The sliding member at each side of a drafting table stand carries the board's pivot and sets its height. Distances are from the pivot's centre, along or across the member's centre line.

- Pivot: a bush 11.7 mm across and 18.5 mm long turns in it, and must stand slightly proud of the inner face.
- The board's bracket tilts from 0 to 60 degrees about the pivot. The underside of its flange passes 15 mm from the centre.
- Clamp bolt for the slope: M6, 170 mm below. Its 6 mm square neck reaches 1.5 mm into the outer face and must be free to swing.
- Two fixed 8 mm studs clamp and guide the member. They stand 468 and 568 mm below at the highest setting; travel is 229 mm, stopped at both ends.
- Room: 622 mm below the pivot, and 37.5 mm to the rear.
- Load: 175 N down, 19.7 N m fore and aft. Separately, a level push of 50 N at the pivot, fore and aft or sideways.

Make 6,000 a year, one design for left and right.

One long slot takes both studs, so they guide the member as well as clamp it. It measures 8.5 x 337 mm: 100 mm between studs, 229 mm of travel and one stud's width. Its round ends are the stops.

The piece is 18 mm beech, which leaves the bush 0.5 mm proud, and 70 mm wide. Beside the slot the 19.7 N m causes only 1.3 MPa. The 50 N push makes 23.4 N m at the upper stud, 468 mm below: 1.6 MPa fore and aft, but 7 MPa sideways, across the 18 mm thickness. Beech breaks at about 100 MPa. It ends 606 mm below the pivot, within the room given.

The head is rounded at 13 mm about the pivot, and its flanks fall at 60 degrees, so the flange clears it by 2 mm at every slope. Only the front flank needs this. Cutting the rear one alike lets one piece serve both sides. The rounding leaves 7 mm of wood above the 12 mm pivot hole.

The clamp bolt's hole is 6.5 mm, opened to 9.5 mm for the first 3 mm so that the square neck can swing. Head, slot and holes are routed in one set-up from moulded strip.

The part in CadQuery (millimetres):

```python
"""Upright. Lies flat: y is the height above the floor at the highest setting, with the pivot at y = 981; its inner face is on z = 0."""

from math import cos, radians, sin, tan
import cadquery as cq

BOARD = 18  # thickness of feet, posts and uprights
EASE = 2  # radius on the long edges of the wood
KNOBS_Z = (413, 513)  # the studs of two knobs in one slot guide the upright
STROKE = 229
UPRIGHT_W, UPRIGHT_BOTTOM = 70, 375
PIVOT_Z, STAY_DROP = 981, 170  # pivot at the highest setting, and clamp bolt below it; at the lowest setting a finger still passes between the bolt's wing nut and the fixed post that holds the studs
CLAMP_Z = PIVOT_Z - STAY_DROP
SLOT_W, SLOT_PLAY = 8.5, 0.25  # play on each side of the M8 studs
SLOT_Z = (KNOBS_Z[0] + SLOT_PLAY, KNOBS_Z[1] + STROKE - SLOT_PLAY)  # its ends are the stops of the height
MAX_TILT = 60
HEAD_R = 13  # the front flank clears the bracket at MAX_TILT; the rear one is as steep, so one piece serves both sides
PIVOT_HOLE = 12  # the pivot bush turns in it
NECK_RELIEF_D, NECK_RELIEF_L = 9.5, 3  # room for the square neck of a DIN 603 M6 bolt, in upright and bush
APEX_Z = PIVOT_Z + HEAD_R / cos(radians(MAX_TILT))
SHOULDER_Z = APEX_Z - UPRIGHT_W / 2 * tan(radians(MAX_TILT))
BOLT_HOLE = 6.5

# where the flanks run into the round head
HEAD_X = HEAD_R * sin(radians(MAX_TILT))
HEAD_Z = PIVOT_Z + HEAD_R * cos(radians(MAX_TILT))

outline = (
    cq.Workplane("XY")
    .moveTo(-UPRIGHT_W / 2, UPRIGHT_BOTTOM)
    .lineTo(UPRIGHT_W / 2, UPRIGHT_BOTTOM)
    .lineTo(UPRIGHT_W / 2, SHOULDER_Z)
    .lineTo(HEAD_X, HEAD_Z)
    .threePointArc((0, PIVOT_Z + HEAD_R), (-HEAD_X, HEAD_Z))
    .lineTo(-UPRIGHT_W / 2, SHOULDER_Z)
    .close()
    .moveTo(0, sum(SLOT_Z) / 2)
    .slot2D(SLOT_Z[1] - SLOT_Z[0] + SLOT_W, SLOT_W, 90)
    .extrude(BOARD)
)

upright = (
    cq.Workplane("XY")
    .box(UPRIGHT_W, APEX_Z, BOARD, centered=(True, False, False))
    .edges("|Y")
    .fillet(EASE)
    .intersect(outline)
    .faces(">Z")
    .workplane(origin=(0, 0, BOARD))
    .pushPoints([(0, CLAMP_Z)])
    .cboreHole(BOLT_HOLE, NECK_RELIEF_D, NECK_RELIEF_L)
    .pushPoints([(0, PIVOT_Z)])
    .hole(PIVOT_HOLE)
)

result = upright
```
